Inner pole of a round switchable magnet, carrying flux between the work and a ring magnet behind it.

Requirements, with heights up from the working face:
- A plastic ring with a 26.5 mm bore sits round the lower end, from 2 to 13.6 mm, and needs a stop at its top.
- Eight magnets, 26.8 mm inside, are bonded on from 6 to 13.5 mm.
- A coil former with a 28 mm bore stands at 15.6 mm and needs a seat there.
- The ring magnet, 27.9 mm across with a 5.5 mm hole, rests on top at 24 mm.
- An M5 screw comes down through that hole to 17.5 mm and carries the pole's 700 N pull.
- The pole must be held against turning while that screw is tightened, with ring and former already on.
- Yearly need: 400.

Mild steel S235 carries the flux: 700 N over a face of 525 mm² takes √(2µ₀F/A) = 1.8 T, which it can just do. The pole is turned and parted from bar, and the magnet seat is ground so that no air gap weakens the circuit. The working face is ground later, together with the outer pole. The lengths that set the two faces level scatter by 0.2 mm together, so a pole turned to its finished 24 mm could end up to 0.2 mm short of the outer pole, with nothing left to grind. Both poles therefore carry 0.3 mm of stock: this one is turned 24.3 mm long, with a 0.6 mm chamfer at the working face, of which grinding leaves 0.3 mm.

- The lower shank is 26.45 mm, a sliding fit in the plastic ring.
- A collar 31 mm across and 2 mm thick stops the ring below and seats the former above.
- Two milled flats, 29 mm apart, let a thin spanner hold the collar between the two.
- The upper shank is 27.95 mm, so the former's bore lines it up with the ring magnet.
- The M5 thread is 8.5 mm deep and takes 6.5 mm of screw. The drilled hole stops 13 mm short of the working face, which leaves that end solid for the flux.

CAD program (FreeCAD, mm):

```python
"""Centre pole. Its collar stops the carrier and the bobbin, and has two flats to hold while the pole screw is tightened."""

import FreeCAD as App
import Part
from FreeCAD import Vector

LEAD_IN = 0.3
PITCH = {3: 0.5, 4: 0.7, 5: 0.8}  # ISO 261 coarse
FIT = 0.05
FACE_STOCK = 0.3  # below the finished working face at z = 0, until both poles are ground
SEAT_Z = 45.5
STUB_H = 6.5
POLE_SCREW = 5
ALNICO_H = 15
POLE_D, POLE_H = 26.5, SEAT_Z - STUB_H - ALNICO_H
POLE_COLLAR_D, POLE_COLLAR_H, POLE_FLATS, POLE_THREAD_L = 31, 2, 29, 8.5
SEGMENT_Z = 6
SEGMENT_H = 7.5
RIB_H = SEGMENT_H + 0.1
BOBBIN_BORE = 28
POLE_COLLAR_Z = SEGMENT_Z + RIB_H
BOBBIN_Z = POLE_COLLAR_Z + POLE_COLLAR_H
DOWNWARD = Vector(0, 0, -1)


def rims(shape, *circles):
    """The round edges about the z axis that are given as (diameter, z)."""
    return [e for e in shape.Edges if isinstance(e.Curve, Part.Circle) for d, z in circles
            if abs(e.Curve.Radius - d / 2) < 1e-4 and (e.Curve.Center - Vector(0, 0, z)).Length < 1e-4]


def tapped_hole(d, depth, top):
    """A blind thread with its mouth chamfered, drilled three pitches deeper."""
    mouth_r = d / 2 + LEAD_IN
    thread = Part.makeCylinder(d / 2, depth, top, DOWNWARD)
    mouth = Part.makeCone(mouth_r, 0, mouth_r, top, DOWNWARD)
    drill = Part.makeCylinder((d - PITCH[d]) / 2, depth + 3 * PITCH[d], top, DOWNWARD)
    return thread.multiFuse([mouth, drill])


pole = Part.makeCylinder((POLE_D - FIT) / 2, FACE_STOCK + POLE_COLLAR_Z, Vector(0, 0, -FACE_STOCK))
collar = Part.makeCylinder(POLE_COLLAR_D / 2, POLE_COLLAR_H, Vector(0, 0, POLE_COLLAR_Z))
collar = collar.common(Part.makeBox(POLE_FLATS, 2 * POLE_COLLAR_D, POLE_COLLAR_H,
                                    Vector(-POLE_FLATS / 2, -POLE_COLLAR_D, POLE_COLLAR_Z)))
bobbin_seat = Part.makeCylinder((BOBBIN_BORE - FIT) / 2, POLE_H - BOBBIN_Z, Vector(0, 0, BOBBIN_Z))

pole = pole.makeChamfer(FACE_STOCK + LEAD_IN, rims(pole, (POLE_D - FIT, -FACE_STOCK)))  # grinding leaves LEAD_IN
bobbin_seat = bobbin_seat.makeChamfer(LEAD_IN, rims(bobbin_seat, (BOBBIN_BORE - FIT, POLE_H)))

pole = pole.multiFuse([collar, bobbin_seat]).removeSplitter()
pole = pole.cut(tapped_hole(POLE_SCREW, POLE_THREAD_L, Vector(0, 0, POLE_H))).removeSplitter()

result = pole
Part.show(result)
```
